Two sockets sit on the sloping lid of a robot's base, over a window in the lid. Design the piece that holds them.

Take the window's centre as datum, with x down the slope. The window is 79 mm long and 44 mm wide, in 1.5 mm stainless sheet. Around it the lid has four Ø3.4 holes at x = ±32.5, y = ±27.5. A thin foam seal lies between. Two screw heads on the lid begin 45 mm down the slope.

The power socket sits at x = −16.5. Its body is 20.4 mm square and passes through, and its two M3 screws are at y = ±15. The cable leaves its plug 72 mm above the plate. The network socket sits at x = 26.5, with an M20 thread and a lock nut 24 mm across flats behind.

Somebody will trip over the power cable: allow for a 100 N pull. The place is a workshop with dust and splashes. Quantity: 100 a year.

A flat plate does this job, and at 100 a year a laser cuts every opening without a tool. The material is 4 mm aluminium 6061-T6: it is strong, it doesn't rust, and it needs no paint.

The plate is 89 × 64 mm. It laps the window by 5 mm at the ends and 10 mm at the sides, which gives the seal a full border and puts the four screws outside the window. Its lower edge stops 0.5 mm short of the lid's screw heads.

The power socket gets a 21 mm square opening, 0.3 mm clear all round, and two Ø3.4 holes. The network socket gets a Ø20.4 hole. Its lock nut is 27.7 mm over the corners, and a corner turned down the slope would overlap the window's end by 0.9 mm. So tighten it before the plate goes on the lid, with a flat toward that end, which leaves 1 mm. 22 mm of plate remains between the openings.

A 100 N pull along the plate, 72 mm above it, tips the power socket with 7,200 Nmm. The worst pull is up the slope: over the 65 mm between the lid's screws, the plate then bears 7,200 × 49 / 65 = 5,430 Nmm at the socket's own screws. Only 36 mm of plate remains there beside the opening and the two holes, and it sees about 56 MPa.

That is why the plate isn't acetal, which yields at about 65 MPa and leaves too little for a sudden tug. Aluminium 6061-T6 yields at about 240 MPa, over four times what the plate sees.

The model, in build123d:

```python
"""Connector panel. x runs down the slope from its top, and the window's centre lies at x = 168.5, y = 0; z = 0 is the face toward the lid."""

from collections import namedtuple
from build123d import *

PANEL_FROM = 124
PANEL_TO = 213
PANEL_W = 64
PANEL_T = 4  # aluminium 6061-T6: a pull on the power cable would bring acetal near its yield
PLUG_S = 152
PLUG_CUTOUT = 21
PLUG_SCREW_Y = 15
NETWORK_S = 195
NETWORK_R = 10
CLEAR = {2: 2.4, 2.5: 2.9, 3: 3.4, 4: 4.5, 5: 5.5, 6: 6.6, 8: 9}
Holes = namedtuple("Holes", "kind plane points d depth through core core_depth head head_depth sink", defaults=(False, 0, 0, 0, 0, 0))


def up(z):
    """The face at z that looks along +z."""
    return Plane.XY.offset(z)


def drilled(plane, points, d, depth, through=True, head=0, head_depth=0, sink=0):
    return Holes("drill", plane, points, d, depth, through, head=head, head_depth=head_depth, sink=sink)


PANEL_SCREWS = [(s, side * (PANEL_W / 2 - 4.5)) for s in (PANEL_FROM + 12, PANEL_TO - 12) for side in (1, -1)]
PLUG_SCREWS = [(PLUG_S, side * PLUG_SCREW_Y) for side in (1, -1)]
PANEL_HOLES = [drilled(up(PANEL_T), PANEL_SCREWS + PLUG_SCREWS, CLEAR[3], PANEL_T)]
UNDER, OVER = (Align.CENTER, Align.CENTER, Align.MAX), (Align.CENTER, Align.CENTER, Align.MIN)


def drill(*patterns):
    """Cuts hole patterns into the part that is being built."""
    for holes in patterns:
        with Locations(holes.plane), Locations(*holes.points):
            Cylinder(holes.d / 2, holes.depth, align=UNDER, mode=Mode.SUBTRACT)
            if holes.core and not holes.through:
                Cylinder(holes.core / 2, holes.core_depth, align=UNDER, mode=Mode.SUBTRACT)
            if holes.head:
                with Locations((0, 0, -holes.head_depth)):
                    Cylinder(holes.head / 2, holes.head_depth + (0 if holes.head_depth else 3), align=OVER, mode=Mode.SUBTRACT)
            if holes.sink:
                Cone(holes.d / 2, holes.sink / 2, (holes.sink - holes.d) / 2, align=UNDER, mode=Mode.SUBTRACT)


with BuildPart() as panel:
    with BuildSketch():
        with Locations((PANEL_FROM, 0)):
            RectangleRounded(PANEL_TO - PANEL_FROM, PANEL_W, 4, align=(Align.MIN, Align.CENTER))
        with Locations((PLUG_S, 0)):
            RectangleRounded(PLUG_CUTOUT, PLUG_CUTOUT, 2, mode=Mode.SUBTRACT)
        with Locations((NETWORK_S, 0)):
            Circle(NETWORK_R + 0.2, mode=Mode.SUBTRACT)
    extrude(amount=PANEL_T)
    drill(*PANEL_HOLES)

result = panel.part
```
